Four posts hold a quadcopter's top plate 23.5 mm above its deck; please design one post for all four places. That makes 8,000 a year.

Taking the deck's top face as zero, an M3 screw comes up the axis from below. It reaches 5 mm into the post at two places and 6 mm at the other two. From above, at 23.5 mm, a countersunk M3 screw reaches 4 mm in. The screws must be removable many times.

A plastic cover clips sideways onto two of the posts, between 8 and 18.5 mm up. A soft tail mount slides down over the other two. Both need a round outside, no more than 6 mm across. The battery on the top plate presses down with 20 N in a hard pull-out, and the craft crashes often.

With the length given, the diameter is the main choice. At 5 mm, an M3 thread has 1 mm of wall round it and the post stays inside the 6 mm limit. If one post took the whole battery load, the threaded section would see 20 / (π/4 × (5² − 3²)) = 1.6 MPa, so crashes and thread wear matter more. That is why it is 7075-T6, turned from bar.

Both ends are tapped 7 mm deep. The longest screw reaches 6 mm, so none can bottom, and the post fits either way up in all four places. The 2.5 mm core hole runs right through, which saves a little weight and lets chips and cleaning fluid out.

The outside stays round for the clip and the sleeve, with a knurl 8 mm long in the middle to hold it by while the lower screw is tightened. The clip and the sleeve sit over the knurl, so its crests must not stand above the 5 mm diameter. They also cover it before the top screw goes in. Driving that screw only tightens the post on the lower one, but if a post turns as the top screw comes out, its lower screw must be tightened again. Chamfers of 0.2 mm at the ends help the tail mount slide on.

The part in OpenSCAD (millimetres):

```openscad
// Standoff. Knurled in the middle, where a gripper holds it against the screw; the knurl is drawn plain

$fn = 96;

STANDOFF_L = 23.5;
STANDOFF_D = 5;
STANDOFF_THREAD = 7;

d = STANDOFF_D;
length = STANDOFF_L;
thread = 3;
depth = STANDOFF_THREAD;

core = (thread - 0.5) / 2;
bore = [
    [thread / 2, 0],
    [thread / 2, depth],
    [core, depth],
    [core, length - depth],
    [thread / 2, length - depth],
    [thread / 2, length]
];

module post() {
    rotate_extrude()
        polygon(concat(bore, [
            [d / 2 - 0.2, length],
            [d / 2, length - 0.2],
            [d / 2, 0.2],
            [d / 2 - 0.2, 0]
        ]));
}

post();
```
